A small sheet cowl covers the place where a hot tailpipe leaves a vehicle's door. It needs a base that holds it on the door's sloping upper part and can be taken off.

Datum: the lower end of the slope's flat part, in the pipe's centre plane; u runs up the slope.
- The slope is 130 long. The door's opening for the pipe starts below the datum, beyond a bend.
- To keep 25 of air round the pipe's sleeve, the space within 49 either side must stay free up to u = 90.
- The door has M4 threads at u 102 in the middle, and at u 38, 61 either side.
- The cowl's side walls are 104 apart outside, 2 thick, and weigh about 0.3 kg with its roof.
- Vent slots begin 82 either side.
- 25 needed a year.

Since the opening runs down over the bend, a closed ring can't lie flat here. The base is therefore a U, open below: two legs and a bar across the top, each about 20 wide.

The inner edge keeps to the free space, 98 wide and up to u = 90. The outer edge is 69 either side, which leaves the vent slots open, and the top ends at u = 110.

The cowl's walls stand on the legs just outside the opening and are welded there. That leaves 17 of each leg outside the wall, enough for a screw head at 61 with 4 or more to spare. The three holes are 4.5 for M4.

Base and cowl are both 2 mm DC01, so they weld evenly. The base is a flat laser-cut blank without bends, powder coated together with the cowl.

CAD program (build123d, mm):

```python
"""Cowl frame."""

import math
from functools import cache
from build123d import *

DOOR_T = 2
DOOR_BACK = -238
DOOR_HIGH = (281, 982)
DOOR_SLOPE = 39
TAILPIPE_Z = 1005
TAILPIPE_D = 38
TAILPIPE_LAGGING_T = 5
TAILPIPE_AIR = 25


def cos(degrees):
    return math.cos(math.radians(degrees))


def outline(points, plane=Plane.XY):
    """A face through corners (x, y), or (x, y, radius)."""
    corners = [tuple(p[:2]) for p in points]
    area = sum(a[0] * b[1] - a[1] * b[0] for a, b in zip(corners, corners[1:] + corners[:1]))
    with BuildSketch(plane) as sketch:
        Polygon(*(corners if area > 0 else corners[::-1]), align=None)
        for x, y, radius in (p for p in points if len(p) > 2):
            fillet(sketch.vertices().sort_by_distance((x, y, 0))[0], radius)
    return sketch.sketch


def pierced(points, holes=(), windows=(), slots=(), plane=Plane.XY):
    """A blank: its outline, less round holes (x, y, d), windows (outlines) and slots (x, y, length, width, angle)."""
    with BuildSketch(plane) as sketch:
        add(outline(points))
        for d in {h[2] for h in holes}:
            with Locations(*[h[:2] for h in holes if h[2] == d]):
                Circle(d / 2, mode=Mode.SUBTRACT)
        for window in windows:
            add(outline(window), mode=Mode.SUBTRACT)
        for size in {s[2:] for s in slots}:
            with Locations(*[s[:2] for s in slots if s[2:] == size]):
                SlotOverall(*size, mode=Mode.SUBTRACT)
    return sketch.sketch


def rectangle(x0, y0, x1, y1, radius=0):
    return [(x, y, radius) if radius else (x, y) for x, y in ((x0, y0), (x1, y0), (x1, y1), (x0, y1))]


def sized(points, d):
    return [(x, y, d) for x, y in points]


def edge_plane(plane, a, b):
    """At the start of a blank's edge from a to b (anticlockwise): x points out of the blank, y along the edge."""
    return Plane(plane.from_local_coords(a), x_dir=(plane.from_local_coords(b) - plane.from_local_coords(a)).normalized().cross(plane.z_dir), z_dir=plane.z_dir)


def past_bend(plane, angle, t, radius):
    """Where the sheet goes on after a bend that starts at the plane's y axis. A positive angle folds toward its z."""
    centre = t + radius if angle > 0 else -radius
    return Plane(plane.location * Pos(0, 0, centre) * Rot(0, -angle, 0) * Pos(0, 0, -centre))


DOOR_R = 3
DOOR_TOP_EDGE = edge_plane(Plane.XY, DOOR_HIGH, (DOOR_BACK, DOOR_HIGH[1]))
DOOR_SHOULDER = past_bend(DOOR_TOP_EDGE, -DOOR_SLOPE, DOOR_T, DOOR_R)
COWL_WINDOW_R = TAILPIPE_D / 2 + TAILPIPE_LAGGING_T + TAILPIPE_AIR
COWL_WINDOW_TOP, COWL_SCREWS = (TAILPIPE_Z + COWL_WINDOW_R - DOOR_SHOULDER.origin.Y) / cos(DOOR_SLOPE), [(102, 0), (38, -61), (38, 61)]  # up the shoulder, and along it


@cache
def make_cowl_frame():
    window = [(2, COWL_WINDOW_R), (COWL_WINDOW_TOP, COWL_WINDOW_R, 6), (COWL_WINDOW_TOP, -COWL_WINDOW_R, 6), (2, -COWL_WINDOW_R)]
    with BuildPart() as frame:
        extrude(pierced([*rectangle(2, -69, 110, 69, 5), *window], sized(COWL_SCREWS, 4.5)), DOOR_T)
    return frame.part


result = make_cowl_frame()
```
